This board closes the rim of a polypropylene leak tub and carries a benchtop machine's cabinet. Datum: middle plane x = 0, cabinet front y = 0, all in mm.

- Tub walls, 9.53 thick, are centred on x = ±134.7 and on y = 40.8 and 514.2. They are welded on and rise 2 into the board.
- Two polypropylene rails, 19.05 square, stand on top at x = ±161.9, from y = 23 (left) or 67 (right) to 550. They sink in 2.
- The cabinet slides over the board; it is 343.3 wide inside.
- A sprung frame, 220 wide from y = 53 to 468, is lowered through and must not touch.
- A filter of 38 diameter lifts out at x = 102, y = 130 to 240; its last 6 mm is only 22 across.
- M5 screws hold equipment at (124, 299), (144, 376), (144, 460), (-124 and -144, 330 and 470).
- Two M4 screws come from below at (145.5, 45 and 58).
- Five M3 screws hold cable-tie mounts on top at (145, 240), (-126, 81), (-147, 220), (-20, 529) and (95, 529).

Two people may lift 50 kg by the side edges. Splashes are water. 300 a year.

Walls and rails are welded on, so the deck is polypropylene, routed from 9.53 mm sheet. It is 342.8 mm wide, which leaves the cabinet 0.25 mm on each side, and runs from y = 4 to 561.

Grooves 2 mm deep, below for the tub and above for the rails, locate everything for welding. The underside is routed first.

The opening is 230 x 455 mm, 5 mm clear of the frame on the left and right and 3 mm in front. A bay on the right widens it to x = 127, 6 mm past the filter as it is lifted.

Lifting puts 250 N on each edge, 32 mm outside the wall. Over the groove 7.53 mm of thickness is left. If only 300 mm of wall shares the load, the stress is 8,000 N mm / 2,835 mm3 = 2.8 MPa, which polypropylene bears for a lift.

Threads cut in this plastic would wear, so the seven M5 points are 6 mm holes for melted-in brass inserts. The M4 holes are countersunk below. The tie mounts' M3 screws carry little and are seldom undone, so their threads are cut in the board; the model shows them as plain 3 mm holes.

The model, in CadQuery:

```python
"""Deck."""

import math
import cadquery as cq

CLEAR, SUNK_HEAD = {3: 3.4, 4: 4.5, 5: 5.5, 6: 6.6, 8: 9, 20: 20.5}, 2.24
WIDTH, SKIN, BOARD = 356, 6.35, 9.53
INSIDE = WIDTH - 2 * SKIN
REBATE, REBATE_PLAY, REBATE_R = 2, 0.1, 3  # rebates locate the panels for welding
PED_W = 279
PED_FRONT = 36
PED_BACK = 519
DECK_R = 2
PED_D = PED_BACK - PED_FRONT
PED_Y = (PED_FRONT + PED_BACK) / 2
FLOOR_D = PED_D - 2 * (BOARD - REBATE)
WALL_X = (PED_W - BOARD) / 2
DECK_FRONT = 4
DECK_BACK = 561
WELL, WELL_R, BAY, BAY_AT = (230, 455), 6, (36, 104), (109, 182)  # the gas filter comes out through the bay
INSERT = 6, 9.5  # M5 heat-set insert
RAIL = 19.05
RAIL_FRONT = 23
RIGHT_RAIL_FRONT = 67
RAIL_BACK = 550
DECK_W = INSIDE - 0.5  # the shroud's side play
RAIL_X = (DECK_W - RAIL) / 2
OUTLET_SCREW_X = 145.5
OUTLET_SCREW_YS = (45, 58)
DECK_TIES = {  # x, y, turn
    "right deck": (136, 240, -90), "hinge": (-126, 90, 180), "left deck": (-138, 220, 90), "rear left": (-20, 520, 0), "rear right": (95, 520, 0)}
VALVE_FEET = [(124, 299), (144, 376), (144, 460)]
EBOX_X = -78
EBOX_Y = 400
EBOX_FEET = [(u, w) for u in (-70, 70) for w in (46, 66)]


def circle_of(pcd, angles):
    return [(pcd / 2 * math.cos(math.radians(a)), pcd / 2 * math.sin(math.radians(a))) for a in angles]


def block(size, height, r):
    return cq.Workplane("XY").rect(*size).extrude(height).edges("|Z").fillet(r)


def rebate(start, end, wall, z):
    """A rebate from z upward, by the middle line and the thickness of the panel that stands in it."""
    (x0, y0), (x1, y1) = start, end
    size = (math.dist(start, end) + 2 * REBATE_R, wall + 2 * REBATE_PLAY)
    turn = math.degrees(math.atan2(y1 - y0, x1 - x0))
    return (
        block(size, REBATE, REBATE_R)
        .rotate((0, 0, 0), (0, 0, 1), turn)
        .translate(((x0 + x1) / 2, (y0 + y1) / 2, z))
    )


TUB_REBATES = [*[((-PED_W / 2, y), (PED_W / 2, y), BOARD) for y in (PED_FRONT + BOARD / 2, PED_BACK - BOARD / 2)],
               *[((x, PED_Y - FLOOR_D / 2), (x, PED_Y + FLOOR_D / 2), BOARD) for x in (-WALL_X, WALL_X)]]
RAIL_REBATES = [((x, front), (x, RAIL_BACK), RAIL) for x, front in ((-RAIL_X, RAIL_FRONT), (RAIL_X, RIGHT_RAIL_FRONT))]
OUTLET_SCREWS = [(OUTLET_SCREW_X, y) for y in OUTLET_SCREW_YS]
DECK_INSERTS = VALVE_FEET + [(EBOX_X - w, EBOX_Y - u) for u, w in EBOX_FEET]
TIE_MOUNT_HOLE = (0, 9)
TIE_HOLES = [(x + a, y + b) for x, y, turn in DECK_TIES.values() for a, b in circle_of(2 * TIE_MOUNT_HOLE[1], [turn + 90])]

deck = (
    cq.Workplane("XY", origin=(0, (DECK_FRONT + DECK_BACK) / 2, 0))
    .box(DECK_W, DECK_BACK - DECK_FRONT, BOARD, centered=(True, True, False))
    .edges("|X and >Z and <Y")
    .fillet(DECK_R)
    .cut(block(WELL, BOARD, WELL_R).translate((0, PED_Y, 0)))
    .cut(block(BAY, BOARD, WELL_R).translate((*BAY_AT, 0)))
)
for line in TUB_REBATES:
    deck = deck.cut(rebate(*line, 0))
for line in RAIL_REBATES:
    deck = deck.cut(rebate(*line, BOARD - REBATE))

# Through holes for ISO 10642 screws, sunk from below; the YX plane faces down
deck = (
    deck.copyWorkplane(cq.Workplane("YX"))
    .pushPoints([(y, x) for x, y in OUTLET_SCREWS])
    .cskHole(CLEAR[4], SUNK_HEAD * 4, 90)
)

top = cq.Workplane("XY", origin=(0, 0, BOARD))
deck = deck.copyWorkplane(top).pushPoints(DECK_INSERTS).hole(INSERT[0])
deck = deck.copyWorkplane(top).pushPoints(TIE_HOLES).hole(3)

result = deck
```
